Two axes of our machine each need a bracket that carries the servo and the free end of a ball screw: 80 a year. One stands on a granite slab, and the other hangs under it.

Measure heights from the granite and lengths back from the motor's face.

- Axis: height 59.
- Motor: 50 mm pilot, 3 mm long; four M4 screws on a 70 mm circle at 45°.
- Coupling: 32 mm across, from 14 to 48. Its clamp screws must be reached from the side away from the granite after assembly.
- Bearing: 28 mm outside, 8 mm wide, from 54 to 62, free to move endways as the screw warms.
- A rubber stop ring, 18 mm inside and 28 mm outside, on the rear face, at 65, round the 16 mm screw. An overrun pushes it with 2,100 N.
- M6 inserts in the granite at 22 and 52, 25 mm either side.
- On the standing one a sheet cover, 70 mm wide inside, lies on top at height 89, with M4 screws at 57, 10 mm either side.

Chips and oil mist are about.

Motor, coupling and bearing must share one line, so I bore them all from the motor's side in one set-up, in a solid aluminium block 65 × 66 × 89 mm. A bracket built from plates would need aligning 80 times a year.

The bore is 36 mm round the coupling, 2 mm clear. The bearing seat is 13.5 mm long for an 8 mm ring, which lets it float, and ends in a 2 mm lip with a 22 mm hole. The stop ring presses on this lip alone; 2,100 N bend it to about 50 MPa, which 6061-T6 bears easily. A 34 × 22 mm window in the top gives access to the clamp screws.

An overrun tips the bracket with 2,100 × 59 = 124 N m. Taken about the motor's face, that pulls about 1.0 kN on each rear insert.

The M6 screws come from above through 11 mm counterbores, with 30 mm of metal under their heads. The counterbores pass 1.5 mm outside the main bore and leave 2.5 mm of outer wall, so the 66 mm width has little to spare.

The part in build123d (millimetres):

```python
"""Motor bracket."""

import math
from build123d import *

RIGHT, BACK, UP = Vector(1, 0, 0), Vector(0, 1, 0), Vector(0, 0, 1)
LEFT = -RIGHT
DOWN = -UP


def both(size):
    return (-size, size)


def grid(xs, ys, zs):
    """Every point of the given coordinates; each is one number or several."""
    many = lambda v: v if isinstance(v, (tuple, list, range)) else (v,)
    return [Vector(x, y, z) for x in many(xs) for y in many(ys) for z in many(zs)]


def facing(at, way, across=None):
    """The plane at a point whose normal is way."""
    return Plane(at, x_dir=across or (BACK if abs(way.X) > 0.99 else (RIGHT - way * way.X).normalized()), z_dir=way)


def polar(radius, degrees):
    return radius * math.cos(math.radians(degrees)), radius * math.sin(math.radians(degrees))


def bolt_circle(count, d, at, way, start=0):
    return [facing(at, way).from_local_coords(polar(d / 2, start + 360 * k / count)) for k in range(count)]


PITCH = {3: 0.5, 4: 0.7, 5: 0.8, 6: 1, 8: 1.25, 10: 1.5, 12: 1.75, 16: 2}
TAP_DRILL = {3: 2.5, 4: 3.3, 5: 4.2, 6: 5, 8: 6.8, 16: 14}
CLEARANCE = {3: 3.4, 4: 4.5, 5: 5.5, 6: 6.6, 8: 9}
COUNTERBORE = {3: 6.5, 4: 8, 5: 10, 6: 11, 8: 15}
SINK = {3: 3, 4: 4.5, 5: 5.5, 6: 6.5, 8: 9}  # depth of a counterbore that hides the head
BEARINGS = {"6001": (12, 28, 8), "7001 pair": (12, 28, 16), "6004": (20, 42, 12), "7005": (25, 47, 12), "6805": (25, 37, 7), "688": (8, 16, 5), "708": (8, 22, 7)}
DOWEL_IN = 9
LEAD_IN = 0.5
REAMER_RUN_OUT = 1
PLATE = 15  # thickness of the plate that the screw moves
BLOCK_HIGH = 24
SERVO_PILOT = 50
NUT_FLATS = 40
SUPPORT_WIDE = 66
BRACKET_LONG = 65
OVER_SCREW = 30
TALL, LOW = BLOCK_HIGH + PLATE + NUT_FLATS / 2, 31  # height of the screw over its mounting face
BRACKET_FEET = grid((-22, -52), both(25), 0)
FOOT_GRIP = 30
Z_BRACKET_PINS = grid(-37, both(25), 0)  # dowel holes of a low bracket, which is not built here
BRACKET_COVER_SCREWS = grid(-57, both(10), 0)
BEARING_SHOULDER = 22
COUPLING_D = 32
STANDING = (Align.CENTER, Align.CENTER, Align.MIN)


def block(x, y, z, mode=Mode.ADD):
    """A pad or pocket between the given limits."""
    with Locations((sum(x) / 2, sum(y) / 2, sum(z) / 2)):
        Box(abs(x[1] - x[0]), abs(y[1] - y[0]), abs(z[1] - z[0]), mode=mode)


def boss(points, way, d, length, mode=Mode.ADD):
    with Locations(*(facing(p, way) for p in points)):
        Cylinder(d / 2, length, align=STANDING, mode=mode)


def recess(points, way, d, depth):
    """A round pocket or window that is milled, turned or laser-cut."""
    boss(points, way, d, depth, Mode.SUBTRACT)


def drilled(points, way, d, depth):
    recess(points, way, d, depth)


def reamed(points, way, d, depth, through=True):
    """An H7 hole; a blind one is drilled a little deeper."""
    recess(points, way, d, depth)
    if not through:
        recess(points, way, d - 0.2, depth + REAMER_RUN_OUT)


def tapped(points, way, size, depth, through=False, pitch=None):
    """A thread at its major diameter; a blind one is drilled 2.5 pitches deeper."""
    recess(points, way, size, depth)
    if not through:
        recess(points, way, TAP_DRILL[size], depth + 2.5 * PITCH[size])


def screw_holes(points, way, size, through, sink=None, wide=None):
    """Clearance holes, counterbored for the head unless sink is 0."""
    sink = SINK[size] if sink is None else sink
    if sink:
        drilled(points, way, wide or COUNTERBORE[size], sink)
    drilled(points, way, CLEARANCE[size], through)


def seat(points, way, d, depth):
    """A bored H7 seat with a lead-in chamfer."""
    recess(points, way, d, depth)
    with Locations(*(facing(p, way) for p in points)):
        Cone(d / 2 + LEAD_IN, d / 2, LEAD_IN, align=STANDING, mode=Mode.SUBTRACT)


def outline(points, radii=None):
    """A closed sketch through the points; radii rounds the corners that it names by their index."""
    with BuildSketch() as sketch:
        with BuildLine():
            Polyline(*points, close=True)
        make_face()
        for index, radius in (radii or {}).items():
            fillet(sketch.vertices().sort_by_distance((*points[index], 0))[0], radius)
    return sketch.sketch


def pad(plane, points, thickness, radii=None, mode=Mode.ADD):
    extrude(plane * outline(points, radii), amount=thickness, dir=plane.z_dir, mode=mode)


def rounded_box(width, depth, z0, z1, radius, mode=Mode.ADD, at=(0, 0)):
    corners = [(at[0] + sx * width / 2, at[1] + sy * depth / 2) for sx, sy in ((-1, -1), (1, -1), (1, 1), (-1, 1))]
    pad(Plane.XY.offset(z0), corners, z1 - z0, dict.fromkeys(range(4), radius), mode)


def support_feet(feet, cover_screws, height):
    """A tall bracket is screwed down from its top, which also has the cover's threads; a low one, not built here, is tapped from below."""
    top = UP * (height + OVER_SCREW)
    if height == TALL:
        screw_holes([p + top for p in feet], DOWN, 6, top.Z, top.Z - FOOT_GRIP)
        tapped([p + top for p in cover_screws], DOWN, 4, 8)
    else:
        tapped(feet, UP, 6, 14)


height = TALL

centre = Vector(0, 0, height)
with BuildPart() as part:
    block((-BRACKET_LONG, 0), both(SUPPORT_WIDE / 2), (0, height + OVER_SCREW))
    seat([centre], LEFT, SERVO_PILOT, 3.5)
    recess([centre], LEFT, COUPLING_D + 4, 49.5)
    seat([centre + LEFT * 49.5], LEFT, BEARINGS["6001"][1], 13.5)
    recess([centre], LEFT, BEARING_SHOULDER, BRACKET_LONG)
    rounded_box(34, 22, height, height + OVER_SCREW, 7, Mode.SUBTRACT, (-30, 0))  # window for the coupling's screws
    tapped(bolt_circle(4, 70, centre, LEFT, 45), LEFT, 4, 11)
    support_feet(BRACKET_FEET, BRACKET_COVER_SCREWS, height)
    if height == LOW:
        reamed(Z_BRACKET_PINS, UP, 6, DOWEL_IN + 1, through=False)

result = part.part
```
